- Purpose: keep particles and plasma from flying straight from a vacuum chamber to a pressure cell, while gas still gets through. It is a dead end, without steady flow.
- Datum: the stop in the gauge's gas bore; depths toward the chamber. The stop is a shallow cone that slopes 20° away from the chamber, from the bore's edge to a 3.3 mm hole to the cell, so a flat end leaves room for the gas.
- The bore is 9.6 mm from the stop to 22.5 deep, and nowhere narrower on the way out. The port's sealing face is 47.8 deep and nothing may reach it.
- A screen disc, 0.4 thick with a 3.2 mm centre hole, is fixed to this part. Its inner face lies 19.4 deep, and its spring tabs hold both in the bore.
- A technician pulls the two out with thin pliers through the port.
- Chlorine, oxygen plasma, about 100 °C.
- 3,000 a year, plus spares.

A screw thread is the simplest labyrinth that comes as one solid piece. I turn it from 316L bar and chase a square groove, then electropolish it.

The body is 9.5 mm across, so only 0.05 mm a side stays open in the bore. The groove is 3 mm wide and 2 mm deep round a 5.5 mm core, with a 4 mm lead, which leaves a 1 mm flight. In the 19.4 mm length that makes nearly five turns, a path of about 115 mm without a straight line through it.

Where the groove runs out, the flight would end in a feather edge that could bend or shed. Both ends are milled back by 1 mm to a blunt step. The cut goes in to 2.6 mm from the axis (BLUNT_X), which is 0.15 mm into the core. If it stopped at 3.1 mm, it would leave a sliver beside the core, 0.35 to 0.5 mm wide, that still thins to nothing. The step is at least 0.4 mm thick.

A 3 mm stem, 23 mm long, passes through the screen and ends 42.4 mm deep, 5.4 short of the sealing face. Near its tip a notch, 1.5 mm wide and 2.2 mm across at the bottom, gives the pliers a hold.

The part in CadQuery (millimetres):

```python
"""Baffle. The helix leaves no straight path to the cell; the stem is its handle.

Origin in the end face that meets the screen, Z toward the cell: the stop is at Z = BAFFLE_L, and depths run toward -Z.
"""

import cadquery as cq

SEAT_BORE = 9.6
BAFFLE_D, BAFFLE_CORE, BAFFLE_TURNS, BAFFLE_LEAD, BAFFLE_GROOVE, STEM_D, STEM_L = SEAT_BORE - 0.1, 5.5, 5, 4, 3, 3, 23
NOTCH_D, NOTCH_W = 2.2, 1.5  # for the pliers that draw the baffle
HELIX_START, BLUNT_X, BLUNT_L = 0.2, 2.6, 1
BAFFLE_L = (BAFFLE_TURNS - 1) * BAFFLE_LEAD + BAFFLE_GROOVE + 2 * HELIX_START

# one turn more than the baffle has, so that the groove runs out at both ends
helix = cq.Wire.makeHelix(BAFFLE_LEAD, (BAFFLE_TURNS + 1) * BAFFLE_LEAD, BAFFLE_CORE / 2)
groove = (
    cq.Workplane("XZ")
    .polyline([
        (BAFFLE_CORE / 2, 0),
        ((BAFFLE_D + 1) / 2, 0),
        ((BAFFLE_D + 1) / 2, BAFFLE_GROOVE),
        (BAFFLE_CORE / 2, BAFFLE_GROOVE),
    ])
    .close()
    .sweep(cq.Workplane(obj=helix), isFrenet=True)
    .translate((0, 0, HELIX_START - BAFFLE_LEAD))
)

baffle = (
    cq.Workplane("XY")
    .circle(BAFFLE_D / 2)
    .extrude(BAFFLE_L)
    .rotate((0, 0, 0), (0, 0, 1), 45)
    .cut(groove)
)

# takes off the flight's feather ends; goes a little into the core, so that no sliver stays beside it
blunt = cq.Workplane("XY").box(BAFFLE_D, BAFFLE_D, 2 * BLUNT_L, centered=(False, True, True))
for z in (0, BAFFLE_L):
    baffle = baffle.cut(blunt.translate((BLUNT_X, 0, z)))

stem = cq.Workplane("XY").circle(STEM_D / 2).extrude(-STEM_L)
notch = (
    cq.Workplane("XY", origin=(0, 0, NOTCH_W - STEM_L))
    .circle(BAFFLE_D / 2)
    .circle(NOTCH_D / 2)
    .extrude(NOTCH_W)
)

result = baffle.union(stem).cut(notch)
```
